- Joins a 3 mm motor shaft to a thin steel rotor cup, square and for good.
- Cup floor: 0.8 mm thick, with a 5 mm hole. Datum is the floor's front face; mm aft.
- Shaft: 2.99 mm across, knurled at its front end, pressed in.
- Preload spring, 4.3 mm across, rests on the rear end at 3.5 with about 3 N.
- A stationary sleeve with an 11.4 mm bore surrounds the rear end from 2.3 on.
- In front, plastic is moulded over the joint; 1 mm is free for it to stand out.
- Runs at 5,000 rpm, started and stopped for five years. The motor's 12 N·mm goes from the cup straight into the plastic fan wheel moulded on it; the joint with the shaft carries only the bearings' drag.
- 100,000 a year.

Pressed straight into the cup, the shaft would have only 0.8 mm of sheet to hold it upright. The bush gives it 4.1 mm, more than its own diameter.

It is turned from brass C260, which is ductile enough to be staked without cracking. It starts with a plain neck. That goes through the cup's floor and is spread into a head, 6 mm across and 0.6 mm high. Behind the floor a flange of 8 mm gives a 1.5 mm wide seat round the hole, which keeps the shaft square, and clears the stationary sleeve by 1.7 mm.

The bore is reamed to 2.97 mm, 0.02 mm under the shaft, and the shaft's knurl bites into it. The shaft is in place before staking, so the bore can't close up. The flat rear end is the spring's seat.

The model, in FreeCAD:

```python
"""Bush. Its neck is staked over the cup with the shaft already in it.

Z runs aft; the front face of the cup's floor, the brief's datum, lies at Z = 3.
"""

import FreeCAD as App
import Part
from FreeCAD import Vector

CUP_Z = 3
CUP_T = 0.8
BUSH_NECK, BUSH_HEAD, BUSH_D, BUSH_BORE, BUSH_Z, BUSH_END = 5, 6, 8, 2.97, 2.4, 6.5

head = Part.makeCylinder(BUSH_HEAD / 2, CUP_Z - BUSH_Z, Vector(0, 0, BUSH_Z))
neck = Part.makeCylinder(BUSH_NECK / 2, CUP_T, Vector(0, 0, CUP_Z))
body = Part.makeCylinder(BUSH_D / 2, BUSH_END - CUP_Z - CUP_T, Vector(0, 0, CUP_Z + CUP_T))
bore = Part.makeCylinder(BUSH_BORE / 2, BUSH_END - BUSH_Z + 2, Vector(0, 0, BUSH_Z - 1))

result = head.multiFuse([neck, body]).cut(bore).removeSplitter()
Part.show(result)
```
